The handle of a 1 tonne rope puller is a fork that straddles the drum. Two of these parts make one handle, so 120,000 are needed a year.

Distances run along the handle from the drum's axle, and sideways from the mid-plane.
- Swings on a 12 mm tube between frame faces 24.5 mm from the mid-plane. The drum between the legs is 42.1 mm wide, with teeth to 39.2 mm radius.
- At 56 mm, an M6 bolt clamps a 42.5 mm long pawl tube between the legs.
- The switched-off pawl's heel must be stopped at about 46 mm, 2 mm below the centre line. It lies 13.3 to 19.3 mm from the mid-plane.
- A spring stud with a 4 mm shank stands at 122 mm, 2.5 mm above the centre line.
- A soft grip with a 19 mm bore covers 297 to 378 mm and must stay on.
- The hand pushes up to 490 N at 339 mm. Overload must bend the handle, not snap it.

Overload has to show as a bend, so I press the half from 3 mm S355 and leave it unhardened, with zinc plating. It is symmetrical enough that one part, turned over, makes the other side.

The leg is flat and 27 mm wide past the pawl bolt. There 490 N × 283 mm, shared by two legs, gives about 190 MPa across the 6.4 mm hole. I estimate 335 MPa at the worst spot, so this needs a test. Between 74 and 148 mm the legs close at 16 degrees and their edges turn up to a channel, which stiffens the arm. Three 4 mm rivets join the halves.

For the pawl's stop I lance a 4 mm wide lug out of the leg and bend it inward. It clears the teeth by over 2 mm and needs no extra piece.

Inside the grip the two halves close to a 20 mm tube, 1 mm over the bore, with a low barb near the tapered end.

The part in CadQuery (millimetres):

```python
"""Lever half."""

from math import atan2, cos, degrees, radians, sin, tan
import cadquery as cq

M6_HOLE = 6.4
RIVET_D = 4
RIVET_PLAY = 0.2
PIVOT_PLAY = 0.4
AXLE_TUBE = 12
LEVER_T, LEVER_L, FORK_INSIDE, LEG_W, KINK_R = 3, 378, 42.5, 27, 20
FORK_START, FORK_END, FLANGE_RUN, PAWL_U, STUD_AT = 74, 148, 12, 56, (122, 2.5)
FORK_ANGLE = degrees(atan2(FORK_INSIDE / 2, FORK_END - FORK_START))
LEVER_RIVETS = [167 + 55 * i for i in range(3)]
LANCE_U, LANCE_L, LANCE_W, LANCE_ANGLE, LANCE_R = 46.5, 7.5, 4, 60, 2  # the lug that stops the released drive pawl
CHANNEL = (12, 6, 85, 0.5)  # flat, radius at mid-thickness, angle, lip
TANG_D, TANG_START, TANG_RUN = 20, 297, 15  # the halves close to a tube inside the grip
TANG_R = (TANG_D - LEVER_T) / 2
TANG_TURN = (6, 7.5, 0, 1.5)  # a section like CHANNEL: the flat that leads into the tube
BARB_L, BARB_BACK, BARB_H = 14, 2, 0.6  # holds the grip on and leads it in
STUD_SHANK = 4


def polar(r, angle, about=(0, 0)):
    return about[0] + r * cos(radians(angle)), about[1] + r * sin(radians(angle))


def lever_section(flat, radius, angle, lip):
    """Points of the two faces of a lever half across its width; the web's middle is at the origin."""
    faces = []
    for skin in (-LEVER_T / 2, LEVER_T / 2):
        if angle:
            turn = 1 if angle > 0 else -1
            half = [(flat / 2, skin)] + [polar(radius - turn * skin, a - turn * 90, (flat / 2, turn * radius)) for a in (angle / 2, angle)]
        else:
            half = [((flat + radius * k) / 2, skin) for k in range(3)]
        half.append(polar(lip, angle, half[-1]))
        faces.append([(-x, y) for x, y in reversed(half)] + half)
    return faces


def sheet_section(u, z, form):
    """Outline of the sheet at station u, with the web's middle at height z."""
    under, over = lever_section(*form)
    outline = cq.Workplane("YZ", origin=(u, 0, z)).moveTo(*under[0])

    def bend(line, middle, end):
        return line.threePointArc(middle, end) if form[2] else line.lineTo(*end)

    for face in (under, over[::-1]):
        if face is not under:
            outline = outline.lineTo(*face[0])
        outline = bend(outline.lineTo(*face[1]), face[2], face[3])
        outline = bend(outline.lineTo(*face[4]), face[5], face[6])
        outline = outline.lineTo(*face[7])
    return outline.close().val()


def lever_spans():
    """Stations (u, height of the web's middle, section) of each span along the lever."""
    leg_z, arm_z, slope = (FORK_INSIDE + LEVER_T) / 2, LEVER_T / 2, tan(radians(FORK_ANGLE))
    flat = (CHANNEL[0], (LEG_W - CHANNEL[0]) / 2 - CHANNEL[3], 0, CHANNEL[3])
    kink = KINK_R * slope / 2
    first = [(FORK_START - kink, leg_z, flat), (FORK_START, leg_z - kink * slope / 4, flat), (FORK_START + kink, leg_z - kink * slope, flat)]
    second = [(FORK_END - kink, arm_z + kink * slope, CHANNEL), (FORK_END, arm_z + kink * slope / 4, CHANNEL), (FORK_END + kink, arm_z, CHANNEL)]
    flanged = (FORK_START + FLANGE_RUN, leg_z - FLANGE_RUN * slope, CHANNEL)
    neck = (TANG_START - TANG_RUN, arm_z, CHANNEL)
    turning = (TANG_START - TANG_RUN / 2, (arm_z + TANG_R) / 2 + 0.5, TANG_TURN)
    tube = [(TANG_START, TANG_R), (LEVER_L - BARB_L, TANG_R), (LEVER_L - BARB_L + BARB_BACK, TANG_R + BARB_H), (LEVER_L, TANG_R - BARB_H)]
    arm = [second[-1], neck, turning] + [(u, r, (0.5, r - 0.25, -85, 0.3)) for u, r in tube]
    return [[(0, leg_z, flat), first[0]], first, [first[-1], flanged], [flanged, second[0]], second, *map(list, zip(arm, arm[1:]))]


STUD_SEAT = (*STUD_AT, (FORK_END - STUD_AT[0]) * tan(radians(FORK_ANGLE)))
LEVER_HOLES = [(0, AXLE_TUBE + PIVOT_PLAY), (PAWL_U, M6_HOLE)] + [(u, RIVET_D + RIVET_PLAY) for u in LEVER_RIVETS]


def lance():
    """The window in the leg, and the lug that is bent inward out of it."""
    bend = (LANCE_U, (FORK_INSIDE + LEVER_T) / 2)
    root = LANCE_U + LANCE_R + 1
    length = root - LANCE_U + LANCE_L
    window = cq.Workplane("XY", origin=(root - length / 2, 0, FORK_INSIDE / 2)).rect(length, LANCE_W).extrude(LEVER_T)

    mid_r = LANCE_R + LEVER_T / 2
    outer_r = LANCE_R + LEVER_T
    centre = (bend[0] + mid_r * tan(radians(LANCE_ANGLE / 2)), bend[1] - mid_r)
    tip = polar(LANCE_L, 180 + LANCE_ANGLE, bend)
    middle, end = 90 + LANCE_ANGLE / 2, 90 + LANCE_ANGLE
    lug = (
        cq.Workplane("XZ")
        .moveTo(root, bend[1] + LEVER_T / 2)
        .lineTo(*polar(outer_r, 90, centre))
        .threePointArc(polar(outer_r, middle, centre), polar(outer_r, end, centre))
        .lineTo(*polar(LEVER_T / 2, end, tip))
        .lineTo(*polar(-LEVER_T / 2, end, tip))
        .lineTo(*polar(LANCE_R, end, centre))
        .threePointArc(polar(LANCE_R, middle, centre), polar(LANCE_R, 90, centre))
        .lineTo(root, bend[1] - LEVER_T / 2)
        .close()
        .extrude(LANCE_W / 2, both=True)
    )
    return window, lug


def make_lever_half():
    window, lug = lance()
    half = cq.Workplane("XY", origin=(0, 0, FORK_INSIDE / 2)).circle(LEG_W / 2).extrude(LEVER_T)
    for span in lever_spans():
        sections = [sheet_section(*station) for station in span]
        half = half.union(cq.Workplane(obj=cq.Solid.makeLoft(sections, len(span) == 2)))
    for u, d in LEVER_HOLES:
        half = half.cut(cq.Workplane("XY", origin=(u, 0, 0)).circle(d / 2).extrude(FORK_INSIDE, both=True))
    stud_hole = (
        cq.Workplane("XY", origin=STUD_SEAT)
        .transformed(rotate=(0, FORK_ANGLE, 0))
        .circle((STUD_SHANK + RIVET_PLAY) / 2)
        .extrude(2 * LEVER_T, both=True)
    )
    return half.cut(stud_hole).cut(window).union(lug)


result = make_lever_half()
```
